The back pad of a gym press is a plywood board with foam and a cover of artificial leather, whose raw edge is turned 18 mm in under the board, into a rebate 19 mm wide and 1.2 mm deep that leaves it flush with the board's back. This piece hides that edge and finishes the pad's rear, which people see and wipe with disinfectant. The board is 788 mm long and 290 mm wide, with its short ends bowed outward by 36 mm and 28 mm corners. From its centre, M8 nuts with barrels just under 10 mm sit at ±270 mm lengthwise and ±80 mm across, and the pad is screwed to flat steel plates there. The piece must lie flat between board and plates. Three hundred pads are built a year.

All this has to do is cover, lie flat and survive wiping, so a single thin sheet is enough. I use the same kind of artificial leather as the cover, 1.2 mm thick, so the rear matches the front and adds little under the steel plates.

The outline follows the board 4 mm inside its edge, which makes it 780 x 282 mm. It can't show from the front or catch on clothing there, and it still overlaps the cover's turned edge by 14 mm. That gives staples room to go through both layers into the board.

Four 10 mm holes at ±270 and ±80 mm let the pad's screws through to their nuts.

It is cut in one stroke on a steel-rule die, holes included. The material is PVC, which gives off corrosive fumes under a laser.

CAD program (CadQuery, mm):

```python
"""Back backing."""

import cadquery as cq


class Pad:
    def __init__(self, length, front, rear, front_rise, rear_rise, corner):
        self.length = length  # along X
        self.front, self.rear = front, rear  # widths of its two ends
        self.front_rise, self.rear_rise = front_rise, rear_rise  # bulges of its two ends
        self.corner = corner


BOTH = (1, -1)  # either side of the centre


def grid(x, y):
    return list(dict.fromkeys((i * x, j * y) for i in BOTH for j in BOTH))


SKIN = 1.2
BACKING_IN = 4
BACK_PAD = Pad(788, 290, 290, 36, 36, 28)
BACK_PLATE_BOLTS = grid(0, 80)
BACK_PLATES = (-270, 270)
BACK_BOLTS = [(x, y) for x in BACK_PLATES for _, y in BACK_PLATE_BOLTS]
TEE_HOLE = 10


def pad_outline(pad):
    x0, x1 = pad.front_rise - pad.length / 2, pad.length / 2 - pad.rear_rise
    return (
        cq.Workplane("XY")
        .moveTo(x0, pad.front / 2)
        .threePointArc((-pad.length / 2, 0), (x0, -pad.front / 2))
        .lineTo(x1, -pad.rear / 2)
        .threePointArc((pad.length / 2, 0), (x1, pad.rear / 2))
        .close()
    )


pad = BACK_PAD
bolts = BACK_BOLTS

result = (
    pad_outline(pad)
    .offset2D(-BACKING_IN)
    .extrude(-SKIN)
    .edges("|Z")
    .fillet(pad.corner - BACKING_IN)  # the corner radius shrinks with the inset
    .faces(">Z")
    .workplane(origin=(0, 0, 0))
    .pushPoints(bolts)
    .hole(TEE_HOLE)
)
```
